- This plate holds the block of a vertical ball slide, which guides a vehicle's sprung drive unit.
- Datum: centre of the block's mounting face.
- The block is 48 wide, with a body 59 high, 82.6 over its end caps, and four M6 threads, 9 deep, on a 35 x 35 square.
- The plate is welded into a folded channel that opens downwards: cheeks at ±95, roof 43 above the datum, inside bend radius 5.
- Tyres rise to 32 below the datum when the drive is lifted and tilted. They stay at least 5 in front of the block's face, so they pass under the plate but clear the block's lower end cap.
- Load: 500 N in any level direction at the floor, 211 below the datum, so 106 N m.
- Up to 20 of depth is free in front of the block's face.
- Dry indoor use, floor dust.
- One per vehicle, 200 a year.

A ball slide wants a stiff, flat seat, so the plate is 12 mm S235. It is laser-cut, and only the seat is milled.

It fills the channel's 190 mm width, so it can be welded along roof and cheeks. The roof weld lies on the front face only, because behind the plate the block's upper end cap stops 1.7 mm below the roof. The upper corners are clipped by 6 mm to miss the 5 mm bends. The lower edge stops 29 mm below the datum, 3 mm above the highest tyre.

The block sits in a vertical groove 48.08 mm wide and 2 mm deep. The groove's flanks set its direction and take side load off the screws. Paint is masked there.

The 106 N m tries to peel the block off. Across 35 mm that is 3.0 kN on a pair of screws, or 1.5 kN on each M6. Under the groove 10 mm remain, so a 16 mm screw engages 6 mm of the block's 9 mm thread.

CAD program (build123d, mm):

```python
"""Slide plate."""

from functools import cache
from build123d import *

UP = (0, 0, 1)
RIGHT = (1, 0, 0)
AFT = (0, 1, 0)
SIDES = (1, -1)


def at(x, y, z, way=UP):
    """A place whose z points along way."""
    return Location(Plane((x, y, z), x_dir=AFT if way[0] else RIGHT, z_dir=way))


def corners(w, h, x=0, y=0):
    return [(x + i * w / 2, y + j * h / 2) for i in SIDES for j in SIDES]


def on(spots, z=0, way=UP):
    return [at(x, y, z, way) for x, y in spots]


CLEARANCE = {3: 3.4, 4: 4.5, 5: 5.5, 6: 6.6, 8: 9, 10: 11}
BRIDGE_W = 200
BRIDGE_T = 5
BRIDGE_Z = 254
SLIDE_BLOCK = (48, 26, 82.6)
SLIDE_HOLES = (35, 35)
SLIDE_Z, SLIDE_SEAT, SLIDE_PLAY = 211, 2, 0.08  # height of the block's middle above the floor; depth and play of its milled groove
SLIDE_PLATE_T = 12
SLIDE_PLATE_Z = 182


def block(x, y, z, mode=Mode.ADD):
    """A box between pairs of coordinates; a single size is centred."""
    x, y, z = ((-v / 2, v / 2) if not isinstance(v, tuple) else v for v in (x, y, z))
    with Locations((sum(x) / 2, sum(y) / 2, sum(z) / 2)):
        Box(abs(x[1] - x[0]), abs(y[1] - y[0]), abs(z[1] - z[0]), mode=mode)


def holes(places, d, depth=None):
    with Locations(*places):
        Hole(d / 2, depth)


def rounded(points, radii):
    """A polygon with a radius at each corner; 0 leaves it sharp."""
    with BuildSketch() as sketch:
        Polygon(*points, align=None)
        for point, radius in zip(points, radii):
            if radius:
                fillet(sketch.vertices().sort_by_distance(point)[0], radius)
    return sketch.sketch


@cache
def make_slide_plate():
    """Fills the channel's width; its upper corners are clipped for the bends.

    The origin lies on the plate's back, level with the middle of the block, whose mounting face is at z = 2.
    y points up, and z away from the block.
    """
    half, low, high, clip = BRIDGE_W / 2 - BRIDGE_T, SLIDE_PLATE_Z - SLIDE_Z, BRIDGE_Z - SLIDE_Z, BRIDGE_T + 1
    with BuildPart() as part:
        extrude(rounded([(s * x, y) for s in SIDES for x, y in [(half, low), (half, high - clip), (half - clip, high)][::s]], ()), amount=SLIDE_PLATE_T, dir=UP)
        block(SLIDE_BLOCK[0] + SLIDE_PLAY, (low, high), (0, SLIDE_SEAT), Mode.SUBTRACT)
        holes(on(corners(*SLIDE_HOLES)), CLEARANCE[6])
    return part.part


result = make_slide_plate()
```
